Outer half of a swinging gearbox that carries a robot's right drive wheel. Datum: axle centre in the motor's mounting face; x forward, y up, z outboard (mm).
- Closes on a motor plate at z 2; screws, 2.2 mm, at (50, −6), (22, −9), (−20, 8.4).
- Gears lie between z 4.7 and 14.3: tip radius 14.2 on the axle, 12.8 at (15.4, 8.2), 9.8 at (30.7, 6.0). The last two run on 2 mm pins that end at z 16.5.
- The motor, 24.4 mm across, sits behind the plate at (42.2, 9.3). Inside the case its shaft and pinion reach z 10.5, and its screw heads lie within 11.3 mm of its axis.
- Axle bush 9 × 5 at z 14.5 to 19.5, 35 N.
- Swings 16° on a 3 mm pin at (60, −7); room there to z 21.2. The motor plate guides the pin too, at z −3.1 to −0.3.
- Upper stop: a rib bears at (−20, 11.2), z 5 to 7.4, 12 N.
- Lower stop: at full drop the ear, which has the same outline on the motor plate, lands on the chassis floor. With the arm up, the floor's top lies at y −17.
- Tyre, radius 31, starts at z 19; its hub is hollow inside radius 24 as far as z 24, but for a 9.6 mm boss that starts at z 21.2.
- At (64.2, 27.8) it works a 0.8 N switch 3.3° before full drop, then yields for the rest.
- Grease stays in. 50,000 needed yearly.

The case has to be gearbox, swing arm and switch actuator at once, which suits a moulding in ABS. Walls of 1.8 mm follow the gears closely, and the outer face at z 18 stays 1 mm clear of the tyre.

The bush sits in a loose 9.1 mm bore with six small ribs that it crushes by 0.2 mm on the diameter, so the bore needs no tight tolerance. Its boss reaches into the hollow hub. The pivot bore runs from z 2 to 20.8, but draft widens it to 3.6 mm inboard, so the pin bears only from z 18 outward. The motor plate's bore is the second bearing, and the distance between the two keeps the arm from tilting. The stop ear has a 4.6 mm neck and also takes the third screw.

The switch is worked by a moulded leaf, 27 mm long, 12 mm wide and 1.6 mm thick, thinned by draft to a mean of 1.45 mm. Its stiffness is 3 × 2,300 × 3.05 / 27.4³ = 1 N/mm: enough for the 0.8 N switch, yet soft enough to bend over the remaining travel. A round-ended slit frees it from the case.

CAD program (build123d, mm):

```python
"""Right gear case. It is drawn as the left one, with x rearward, and mirrored at the end, which brings x forward."""

import math
from build123d import *

WALL = 2
SKIN = 2.5  # thickness of the chassis floor
THIN = 1.6  # left between a screw's hole and the core behind it
DRAFT = 0.7
BOSS_D = 6
PILOT_D = 2.3
SMALL_BOSS_D = 4.6
SMALL_PILOT_D = 1.7
PILOT_DEPTH, SMALL_PILOT_DEPTH = 9.5, 6
CORE_D, SMALL_CORE_D = 3.6, 2.6  # tall bosses are cored from the other side
PIN_D = 2  # steel pins of the gears
PLAY = 0.2
LEAD_IN = 0.3
LAND = 2.8
CENTRE = [(0, 0)]


def tan(degrees):
    return math.tan(math.radians(degrees))


def polar(r, degrees, about=(0, 0)):
    return about[0] + r * math.cos(math.radians(degrees)), about[1] + r * math.sin(math.radians(degrees))


UNDER_Z = 11.5
FLOOR_Z = UNDER_Z + SKIN
SHIFT = 0.4  # pinions are shifted out and their wheels in
FINE, COARSE = 0.5, 0.6  # modules
PINION_TEETH = 10
CAN_D = 24.4
CASE_WALL, GEAR_ROOM = 1.8, 1
PIN_BOSS_D = 5
WHEEL_R = 31
FIRST_TEETH, SECOND_TEETH, FINAL_TEETH = (38, 12), (50, 12), 46  # wheel and pinion of each cluster
TRAIN_ANGLES = (152, 188, 164)  # from the axle toward the motor
SECOND_AT = polar(COARSE * (FINAL_TEETH + SECOND_TEETH[1]) / 2, TRAIN_ANGLES[0])
FIRST_AT = polar(FINE * (SECOND_TEETH[0] + FIRST_TEETH[1]) / 2, TRAIN_ANGLES[1], SECOND_AT)
MOTOR_AT = polar(FINE * (FIRST_TEETH[0] + PINION_TEETH) / 2, TRAIN_ANGLES[2], FIRST_AT)
GEARS_FROM, GEARS_TO = 4.7, 14.3
CASE_Z = 18
GEAR_PIN, GEAR_PIN_Z = 15.5, 1
PIVOT_AT = (-60, -7)
PIVOT_D = 3
PIVOT_TO = 20.8
PIVOT_Z = WHEEL_R + PIVOT_AT[1]
ARM_DROP = 16  # degrees
EAR_R, EAR_NECK, EAR_REACH = 2.8, 4.6, 80  # the stop ear, behind the pivot; it lands on the chassis floor at full drop
EAR_AT = (PIVOT_AT[0] + EAR_REACH, PIVOT_AT[1] + (FLOOR_Z + EAR_R - PIVOT_Z) / math.cos(math.radians(ARM_DROP)) + EAR_REACH * tan(ARM_DROP))
CASE_SCREWS = [(-50, -6), (-22, -9), EAR_AT]
FINGER_X, FINGER_ROOT, FINGER_T, FINGER_Z, FINGER_SLIT_W = -65.4, 0.4, 1.6, 14, 1.4  # a leaf of 1 N/mm on the gear case trips the drop switch
BEAD_AT, BEAD_D = (-64.2, 27.8), 2.4  # its tip
AXLE_D = 5
BUSH_D, BUSH_L, CRUSH, CRUSH_RIBS = 9, 5, 0.2, 6  # sintered bush 5 x 9 x 5
BUSH_SEATS = (GEARS_FROM - 0.2 - BUSH_L, GEARS_TO + 0.2)


def box(x0, x1, y0, y1, r=0):
    with BuildSketch() as outline:
        with Locations(((x0 + x1) / 2, (y0 + y1) / 2)):
            RectangleRounded(abs(x1 - x0), abs(y1 - y0), r) if r else Rectangle(abs(x1 - x0), abs(y1 - y0))
    return outline.sketch


def discs(d, *points):
    with BuildSketch() as outline:
        with Locations(*points or [(0, 0)]):
            Circle(d / 2)
    return outline.sketch


def poly(*points, r=0):
    with BuildSketch() as outline:
        with BuildLine():
            Polyline(*points, close=True)
        make_face()
        if r:
            fillet(outline.vertices(), r)
    return outline.sketch


def belt(*circles):
    """The outline of a band round circles (centre, radius), given anticlockwise."""
    spans = list(zip(circles, circles[1:] + circles[:1]))
    ways = [math.degrees(math.atan2(q[1] - p[1], q[0] - p[0]) - math.acos((r - s) / math.dist(p, q))) for (p, r), (q, s) in spans]
    with BuildSketch() as outline:
        with BuildLine():
            for k, ((p, r), (q, s)) in enumerate(spans):
                middle = ways[k - 1] + (ways[k] - ways[k - 1]) % 360 / 2
                ThreePointArc(polar(r, ways[k - 1], p), polar(r, middle, p), polar(r, ways[k], p))
                Line(polar(r, ways[k], p), polar(s, ways[k], q))
        make_face()
    return outline.sketch


def bar(start, end, width):
    return belt((start, width / 2), (end, width / 2))


def tip_r(count, module):
    """Radius over the teeth of a large wheel."""
    return module * (count / 2 + 1 - SHIFT)


def level(edges, z):
    """Those of the edges that lie flat at this height."""
    return edges.filter_by(lambda edge: all(abs((edge @ t).Z - z) < 0.001 for t in (0, 0.5, 1))).sort_by(Axis.Y).sort_by(Axis.X)


def tapered(outline, z0, z1, draft=DRAFT, r=0):
    """The outline laid at z0 and extruded to z1; it shrinks on the way by the draft, and r rounds its far end."""
    way, solids = Vector(0, 0, z1 - z0), []
    for face in outline.faces():
        solid = Solid.extrude(face.moved(Pos(0, 0, z0)), way)
        walls = [f for f in solid.faces() if f.bounding_box().size.Z > way.length / 2]
        solid = solid.draft(walls, Plane((0, 0, z0), z_dir=way), draft) if draft else solid
        solids.append(solid.fillet(r, level(solid.edges(), z1)) if r else solid)
    return Part(Compound(solids).wrapped)


def pad(outline, z0, z1, draft=DRAFT, r=0):
    add(tapered(outline, z0, z1, draft, r))


def pocket(outline, z0, z1, draft=DRAFT, r=0):
    add(tapered(outline, z0, z1, draft, r), mode=Mode.SUBTRACT)


def turned(*points, arc=360, r=0):
    """A section drawn in radius and height, revolved about z; part of a turn starts on +x."""
    return Solid.revolve((Plane.XZ * poly(*points, r=r)).face(), arc, Axis.Z)


def bores(d, points, mouth, floor):
    """Holes along z with a lead-in at the mouth. A deep one is drafted down to a straight land at its floor."""
    way = math.copysign(1, floor - mouth)
    run = max(abs(floor - mouth) - LEAD_IN - LAND, 0)
    r = d / 2 + run * tan(DRAFT)
    taper = [(r, mouth + way * LEAD_IN), (d / 2, floor - way * LAND)] if run > 1 else [(d / 2, mouth + way * (LEAD_IN + run))]
    with Locations(*points):
        add(turned((0, mouth), (r + LEAD_IN, mouth), *taper, (d / 2, floor), (0, floor)), mode=Mode.SUBTRACT)


def bosses(points, foot, top, small=False, far=None):
    """Screw bosses that stand on a wall; far is the wall's other face, from which tall ones are cored."""
    d, pilot, depth, core = (SMALL_BOSS_D, SMALL_PILOT_D, SMALL_PILOT_DEPTH, SMALL_CORE_D) if small else (BOSS_D, PILOT_D, PILOT_DEPTH, CORE_D)
    up = math.copysign(1, top - foot)
    pad(discs(d, *points), top, foot, -DRAFT)
    bores(pilot, points, top, top - up * depth if far else foot - up * 0.8)
    if far:
        pocket(discs(core, *points), far, top - up * (depth + THIN))


def arm_outline(grow=0.0):
    """The inside of the wheel's gear case."""
    return belt(((0, 0), tip_r(FINAL_TEETH, COARSE) + GEAR_ROOM + grow), (SECOND_AT, tip_r(SECOND_TEETH[0], FINE) + GEAR_ROOM + 0.6 + grow),
                (MOTOR_AT, CAN_D / 2 + 0.6 + grow), (PIVOT_AT, 3.2 + grow))


def stop_ear():
    return discs(2 * EAR_R, EAR_AT) + bar((EAR_AT[0] / 2, EAR_AT[1] / 2), EAR_AT, EAR_NECK)


def bush_seat(mouth, floor):
    """A loose bore whose ribs the bush crushes; a shoulder and the final gear keep the bush in."""
    bores(BUSH_D + 0.1, CENTRE, mouth, floor)
    ribs = [polar((BUSH_D - CRUSH) / 2 + 0.6, 360 * k / CRUSH_RIBS) for k in range(CRUSH_RIBS)]
    pad(discs(1.2, *ribs), floor, (floor + 3 * mouth) / 4)


def finger_outline():
    """The leaf rises from a block ahead of the pivot; a round-ended slit parts it from the case."""
    back = FINGER_X + FINGER_T
    root = box(FINGER_X, PIVOT_AT[0], PIVOT_AT[1], FINGER_ROOT) - discs(FINGER_SLIT_W, (back + FINGER_SLIT_W / 2, FINGER_ROOT))
    return root + box(FINGER_X, back, FINGER_ROOT, BEAD_AT[1]) + discs(BEAD_D, BEAD_AT)


def make_left_gear_case():
    pins, floor = [FIRST_AT, SECOND_AT], CASE_Z - WALL
    with BuildPart() as case:
        pad(arm_outline(CASE_WALL), WALL, CASE_Z, r=1.5 * CASE_WALL)
        pad(stop_ear(), WALL, 11)
        pad(finger_outline(), WALL, FINGER_Z)
        pocket(arm_outline(), WALL, floor, r=CASE_WALL / 2)
        pad(discs(PIVOT_D + 2 * WALL + 1, PIVOT_AT), floor, WALL)
        pad(discs(PIVOT_D + 2 * WALL, PIVOT_AT), floor, PIVOT_TO, 0)
        bores(PIVOT_D + PLAY, [PIVOT_AT], WALL, PIVOT_TO)
        bores(PIVOT_D + PLAY, [PIVOT_AT], PIVOT_TO, PIVOT_TO - 1)
        bosses(CASE_SCREWS[:2], floor, WALL, small=True, far=CASE_Z)
        bores(SMALL_PILOT_D, [EAR_AT], WALL, 9.5)
        pad(discs(PIN_BOSS_D, *pins) + discs(BUSH_D + 2 * CASE_WALL), floor, GEARS_TO + 0.2, 0)
        pad(discs(BUSH_D + 2 * CASE_WALL), CASE_Z, PIVOT_TO, 0)
        bores(PIN_D + 0.05, pins, GEARS_TO + 0.2, GEAR_PIN_Z + GEAR_PIN + 0.5)
        bush_seat(BUSH_SEATS[1], BUSH_SEATS[1] + BUSH_L)
        pocket(discs(AXLE_D + 1), floor, PIVOT_TO, 0)
    return case.part


piece = make_left_gear_case()

with BuildPart() as mirrored:
    add(piece)
    mirror(about=Plane.YZ, mode=Mode.REPLACE)

result = mirrored.part
```
